- Keeps splashes and sand out of a robot's hull where a gearmotor passes through the side wall.
- It lies between the wall and a motor plate that is clamped 1 mm off it. In a shock the gap may open to 1.12 mm.
- Datum: the drive axle; x to the tail, y up.
- Opening in the wall: a slot with round ends, 32.6 mm high, from x -20.3 to 31.3.
- Spacers that set the gap: two of 10 mm diameter at x 60, y ±18, and two of 6 mm at x -12, y ±22.
- The plate lies flat over x -26 to 76 and y ±29, with its two front corners cut off by 11 mm.
- The plate slides along x when the track is tensioned; this part stays on the wall.
- Four small screws do all the clamping.

A gap that can open in a shock needs a seal with some stroke. I use soft closed-cell foam 1.5 mm thick. The 1 mm spacers squeeze it by a third, and at 1.12 mm it is still squeezed by a quarter. It is cut flat from self-adhesive sheet, so it stays put while the plate slides.

The outline is 94 by 54 mm and follows the plate's cut corners. That leaves 5.7 mm of foam ahead of the opening and 10.7 mm above and below it. Holes of the spacers' own diameters hold them in place during assembly.

Between the rear screws the foam would seal nothing, so a notch 30 mm deep and 18 mm high removes it. This leaves 6.7 mm behind the opening. About 2,750 mm² remains, and at 40 kPa the screws have to press with only 110 N.

The model, in CadQuery:

```python
"""Plate gasket. Soft closed-cell foam round the gearbox's opening, at its free thickness; it holds the plate's spacers. Origin on the axle, x to the tail."""

import cadquery as cq

SEAL_T = 1.5
SPACER_D, SHIM_D = 10, 6  # the plate's spacers: ISO 7089 M5 washers and DIN 988 shim rings
GEARBOX_D = 32
PLATE_NOSE, PLATE_BEVEL = 26, 11
PLATE_SCREWS = [(60, 18), (60, -18)]
KEEPER_SCREWS = [(-12, 22), (-12, -22)]  # M3, ahead of the axle; the key reaches them through the wheel's spiral slots
GASKET_H, GASKET_BACK, GASKET_NOTCH = 54, 68, (30, 18)
TIGHTEN, SLACKEN = 4, 15  # the plate's travel; slack, the track lifts over the teeth


def motor_opening():
    """The gearbox's way in the hull's side, from the axle."""
    width = GEARBOX_D + 0.6
    return (
        cq.Workplane("XY")
        .center((SLACKEN - TIGHTEN) / 2, 0)
        .slot2D(TIGHTEN + SLACKEN + width, width)
    )


notch = (
    cq.Workplane("XY")
    .box(2 * GASKET_NOTCH[0], GASKET_NOTCH[1], SEAL_T, centered=(True, True, False))
    .edges("|Z")
    .fillet(3)
    .translate((GASKET_BACK, 0, 0))
)

gasket = (
    cq.Workplane("XY")
    .box(PLATE_NOSE + GASKET_BACK, GASKET_H, SEAL_T, centered=(False, True, False))
    .translate((-PLATE_NOSE, 0, 0))
    .edges("|Z")
    .edges("<X")
    .chamfer(PLATE_BEVEL)
    .cut(motor_opening().extrude(SEAL_T))
    .cut(notch)
)
for screws, spacer in ((PLATE_SCREWS, SPACER_D), (KEEPER_SCREWS, SHIM_D)):
    gasket = gasket.cut(cq.Workplane("XY").pushPoints(screws).circle(spacer / 2).extrude(SEAL_T))

result = gasket
```
